This is the top length of one column in a lift portal, from 2,500 to 3,820 mm above the floor of a dusty hall; the lower length will copy its section. Depths count from the column's front, heights from this length's foot: a 38.1 mm square guide rail, centred at depth 115, takes M10 screws at heights 35, 375, 715 and 1,055, and M5 screws hold chain covers on the inner side (depth 383; heights 29, 151, 703, 1,255), cable cleats (305; 70 and 890) and a terminal box (73 and 247; 1,295) on the outer side. An upright sight slot, 55 x 12, goes through the outer side at depth 50 and height 65, and a 10 mm hole through the front, 40 from the outer side at height 1,130. Rollers and a chain need depths 43 to 356 clear inside, and carriage arms 102 wide, centred on the rail, enter from the portal's middle at every height. Rollers press the rail fore and aft with 1.5 kN, 580 apart, and outward with 9 kN if a chain fails; twenty are needed yearly.

The arms must enter at every height, so the column is a C that opens toward the portal's middle. I fold it from 4.76 mm S235 sheet, laser-cut with its holes, lips first. It is welded to its neighbours and painted.

The section is 410 deep and 165 wide, which leaves the rollers and chain their room between the flanges. The lips are 40 wide. The front one ends 24 mm short of the arms, and the rear one carries the cover screws at depth 383.

Worst is the failed chain: 9 kN x 3.8 m / 4 = 8.6 kN m, on a modulus of about 113,000 mm³, gives 76 MPa in bending. The rail lies off the column's middle, so the column also twists, and its web springs outward by a few millimetres. I accept that for a fault, but it is still to be tested. The sheet also gives an M5 screw nearly six threads, so the fittings need no nuts inside.

The rail's screws pass through 11 mm clearance holes from outside, where a driver reaches them.

The model, in CadQuery:

```python
"""Near upper column.

X runs from the column's outer face toward the portal's middle, Y from the middle of its depth toward the back, so that its front is at Y = -205, and Z up from this length's foot.
The places among the constants count in the whole portal instead: there the column's front is at Y = 830, and heights start at the floor.
"""

import cadquery as cq

BOTH = (-1, 1)
WALL = 4.76
BEND_R = 8
CLEAR = {10: 11}
COLUMN_Y, COLUMN_W, COLUMN_D, COLUMN_LIP = 1035, 165, 410, 40
SPLICE_Z = 2500  # butt weld, since the brake folds 2.5 m at most
BEAM_Z = 3820
RAIL_Y = 945
RAIL_Z = 450
RAIL_SCREWS = [RAIL_Z + 45 + 340 * k for k in range(10)]
COVER_Z = 200
COVER_SEAM = 2590
COVERS = {"lower": (COVER_Z, COVER_SEAM - 1, 5), "upper": (COVER_SEAM + 1, BEAM_Z - 5, 3)}  # from, to, screws
COVER_SCREW_Y, COVER_SCREW_END = 1213, 60
SIGHT_SLOT_Y, SIGHT_SLOT_ZS, SIGHT_SLOT = 880, (338, 2565), (55, 12)
FLANGE_HOLE, FLANGE_HOLE_D = (40, 3630), 10  # in the front flange: from the web, and height
TOP_BOX_Y = 990
TOP_BOX_Z = 3795
TOP_BOX_SCREW = 87
CLEAT_Y = 1135
CLEAT_ZS = (760, 1575, 2570, 3390)


def cover_screws(low, high, count):
    return [low + COVER_SCREW_END + k * (high - low - 2 * COVER_SCREW_END) / (count - 1) for k in range(count)]


low = SPLICE_Z
high = BEAM_Z
length = high - low


def spots(y, zs):
    """The places at these heights that fall within this length, as (Y, Z) in its own frame."""
    return [(y - COLUMN_Y, z - low) for z in zs if low < z < high]


web = cq.Workplane("YZ")
lips = cq.Workplane("YZ", origin=(COLUMN_W, 0, 0))
front = cq.Workplane("XZ", origin=(0, -COLUMN_D / 2, 0))

# A C that opens toward the middle of the portal
inside = (
    cq.Workplane("XY")
    .box(COLUMN_W - 2 * WALL, COLUMN_D - 2 * WALL, length, centered=(False, True, False))
    .edges("|Z")
    .fillet(BEND_R)
    .translate((WALL, 0, 0))
)
opening = (
    cq.Workplane("XY")
    .box(COLUMN_W, COLUMN_D - 2 * COLUMN_LIP, length, centered=(False, True, False))
    .translate((COLUMN_W / 2, 0, 0))
)
column = (
    cq.Workplane("XY")
    .box(COLUMN_W, COLUMN_D, length, centered=(False, True, False))
    .edges("|Z")
    .fillet(BEND_R + WALL)
    .cut(inside)
    .cut(opening)
)

result = (
    column
    .copyWorkplane(web)
    .pushPoints(spots(RAIL_Y, RAIL_SCREWS))
    .circle(CLEAR[10] / 2)
    .cutBlind(WALL)
    .copyWorkplane(lips)
    .pushPoints(spots(COVER_SCREW_Y, [z for cover in COVERS.values() for z in cover_screws(*cover)]))
    .circle(5 / 2)
    .cutBlind(-WALL)
    .copyWorkplane(front)
    .pushPoints([(FLANGE_HOLE[0], FLANGE_HOLE[1] - low)])
    .circle(FLANGE_HOLE_D / 2)
    .cutBlind(-WALL)
    .copyWorkplane(web)
    .pushPoints(spots(SIGHT_SLOT_Y, SIGHT_SLOT_ZS))
    .slot2D(*SIGHT_SLOT, 90)
    .cutBlind(WALL)
    .copyWorkplane(web)
    .pushPoints([p for k in BOTH for p in spots(TOP_BOX_Y + k * TOP_BOX_SCREW, [TOP_BOX_Z])] + spots(CLEAT_Y, CLEAT_ZS))
    .circle(5 / 2)
    .cutBlind(WALL)
)
```
